A polished fibre face has to reach the customer clean, under a cover that fingers can pull off. Distances are from the tip of the plug's nose.

- Nose: 9.54 x 4.94 mm, with a key 2.5 mm wide that reaches 3.17 mm from the axis.
- Each narrow side has a track 3.0 mm high. The track floors are 8.44 mm apart and run back 5.5 mm, to a ramp.
- The ferrule, 6.4 x 2.5 mm, stands 1.0 mm out of the nose and can shift 0.2 mm sideways. Nothing may touch its face.
- The port's opening is 9.7 x 5.0 mm. A plug with its cover on must not go in.
- The cover must stay on in a bag and leave no residue or scratches.
- Two per cord, 400,000 a year.

The tracks are the natural place to grip, since they leave the fibre face alone. Two parallel tongues fill them over their full 5.5 mm. They are 3.2 mm high in 3.0 mm tracks, so 0.2 mm of squeeze holds the cap, and a straight pull frees it. Their ends are bevelled.

The head is 5.4 mm high and stops at the edge of the 5.0 mm opening. It is 2.4 mm thick, with a pocket of 7 x 3 mm, 1.6 mm deep. That leaves 0.6 mm in front of the fibre face, and more at the sides than the ferrule can shift. A 0.8 mm floor closes it. The front corners are chamfered, and a rib continues the line of the plug's key.

TPU is soft enough not to mark the nose and tough enough for thin tongues. The shape draws straight along the plug's axis, so the tool is a simple one, parted where the cap meets the nose.

CAD program (CadQuery, mm):

```python
"""Dust cap. It closes the nose, and is pulled off before use."""

import cadquery as cq

PLAY = 0.1
BEVEL = 0.3
FILLET = 0.2
FLANGE_W = 7
FLANGE_H = 3
NOSE_H = 4.94
KEY_W = 2.5
KEY_H = 0.7
KEY_BEVEL = 0.15
NECK_W = 8.44
RAMP_AT = 5.5
CAP_L, CAP_W, CAP_H, CAP_CHAMFER = 2.4, 9.8, 5.4, 1.2
CAP_FLOOR, TONGUE_H, TONGUE_LEAD = 0.8, 3.2, 1


def key(start, end, lead):
    """The key, from the axis up, with bevelled edges and a lead-in."""
    return (
        cq.Workplane("XY", origin=(0, 0, start))
        .box(KEY_W, NOSE_H / 2 + KEY_H, end - start, centered=(True, False, False))
        .edges(">Y").edges("<Z").chamfer(lead)
        .edges("|Z and >Y").chamfer(KEY_BEVEL)
    )


neck, side, lead = NECK_W / 2, CAP_W / 2, RAMP_AT - TONGUE_LEAD
cap = cq.Workplane("XY").rect(NECK_W, CAP_H).extrude(-CAP_L).edges("|Z").fillet(BEVEL)

# Two tongues grip the housing's latch tracks over their whole length
tongue = (
    cq.Workplane("XY", origin=(neck, 0, -CAP_L))
    .box(side - neck, TONGUE_H, CAP_L + RAMP_AT, centered=(False, True, False))
    .edges("|X and >Z").chamfer(BEVEL)
)
cap = cap.union(tongue).union(tongue.mirror("YZ"))

# The front corners are chamfered, and the tongues' ends are bevelled so that a port's hooks ride over them
half = [
    (side - CAP_CHAMFER, -CAP_L),
    (side, CAP_CHAMFER - CAP_L),
    (side, lead),
    (neck + FILLET, RAMP_AT),
]
outline = (
    cq.Workplane("XZ")
    .polyline(half + [(-x, z) for x, z in reversed(half)])
    .close()
    .extrude(CAP_H, both=True)
)
cap = cap.intersect(outline)
cap = cap.union(key(BEVEL - CAP_L, 0, NOSE_H / 2 + KEY_H - CAP_H / 2 + PLAY))

# The pocket stays clear of the polished face
pocket = (
    cq.Workplane("XY")
    .rect(FLANGE_W, FLANGE_H)
    .extrude(CAP_FLOOR - CAP_L)
    .edges("|Z")
    .fillet(FILLET)
)
result = cap.cut(pocket)
```
